The ram of a hand press turns 72 MPa of oil into 61.6 kN. Distances are forward from the cylinder's floor, with the ram home. The cylinder is 33 mm in bore with a 2 mm radius at the floor, where the oil ports open within about 12 mm of the axis. A front guide of 20 mm bore runs from 43.1 to 48.5 mm, and its rear face is at 42.5 mm. Between that face and the ram stands a return spring, 31 mm outside, of 2.5 mm wire and 30.5 mm long as fitted. It pushes with only 86 N, so seal drag matters.

Travel must end at 14.4 mm, against the guide's rear face. The ram pushes a die carrier whose back is at 49 mm. The carrier has a 7 mm socket, 7.8 mm deep, and an M3 set screw 4.7 mm in. Yearly number: 4,000.

A piston and a thinner rod give two bearings far apart, one in the cylinder and one in the guide. The ram is 42CrMo4, turned, hardened to 34 HRC and ground.

The piston is 32.96 mm in diameter and 12 mm long. Its rear edge tapers to clear the floor's radius, and a shallow 24 mm recess lets oil reach the face at once. The 27.9 mm groove takes a 3 mm O-ring and a backup ring. It squeezes the cord about 15%, no more, to spare the weak spring.

A 25 mm shoulder fits inside the spring and ends at 28.1 mm, which sets the 14.4 mm stroke. Ahead of it the rod is 19.9 mm, loaded to 61,600 / 311 = 198 MPa. Its end face pushes the carrier directly. The 6.9 mm spigot only locates it, with a 5.4 mm neck for the set screw.

CAD program (CadQuery, mm):

```python
"""Ram, at home: x runs forward along its axis, and the cylinder's floor is at x = 34."""

import cadquery as cq

STROKE = 14.4
PLAY = 0.1
BORE = 33
FLOOR, FLOOR_R = 34, 2
PISTON_T, PISTON_D, ROD_D, STOP_D, RAM_END, RAM_SPIGOT_D, RAM_SPIGOT = 12, BORE - 0.04, 20, 25, 83, 7, 7.5
SPRING_FLOOR = 76.5
RAM_STOP = SPRING_FLOOR - STROKE
RAM = [(FLOOR, BORE - 2 * FLOOR_R), (FLOOR + FLOOR_R, PISTON_D), (FLOOR + PISTON_T - 0.4, PISTON_D), (FLOOR + PISTON_T, PISTON_D - 0.8), (FLOOR + PISTON_T, STOP_D), (RAM_STOP, STOP_D), (RAM_STOP, ROD_D - PLAY), (RAM_END - 0.5, ROD_D - PLAY), (RAM_END, ROD_D - PLAY - 1),
       (RAM_END, RAM_SPIGOT_D - PLAY), (RAM_END + RAM_SPIGOT - 0.4, RAM_SPIGOT_D - PLAY), (RAM_END + RAM_SPIGOT, RAM_SPIGOT_D - 0.9)]
RAM_ROOTS = [(FLOOR + PISTON_T, STOP_D), (RAM_STOP, ROD_D - PLAY)]
RAM_GROOVE = (FLOOR + 3.5, FLOOR + 9, 27.9)
RAM_RECESS = (24, 1.5)
HOLDER_SCREW = RAM_END + 4.7
RAM_NECK = (HOLDER_SCREW - 1.55, HOLDER_SCREW + 1.55, 5.4)


def at_root(edge):
    """Whether a round edge lies in an inner corner of the ram."""
    return any(abs(edge.Center().x - x) < 0.01 and abs(edge.radius() - d / 2) < 0.01 for x, d in RAM_ROOTS)


def groove(start, end, d):
    return cq.Workplane("YZ", origin=(start, 0, 0)).circle(30).circle(d / 2).extrude(end - start)


recess_d, recess_depth = RAM_RECESS

ram = (
    cq.Workplane("XY")
    .polyline([(RAM[0][0], 0), *[(x, d / 2) for x, d in RAM], (RAM[-1][0], 0)])
    .close()
    .revolve(360, (0, 0, 0), (1, 0, 0))
    .edges("%CIRCLE")
    .filter(at_root)
    .fillet(0.5)
    .cut(groove(*RAM_GROOVE))
    .cut(groove(*RAM_NECK))
    .cut(cq.Workplane("YZ", origin=(FLOOR, 0, 0)).circle(recess_d / 2).extrude(recess_depth))
)

result = ram
```
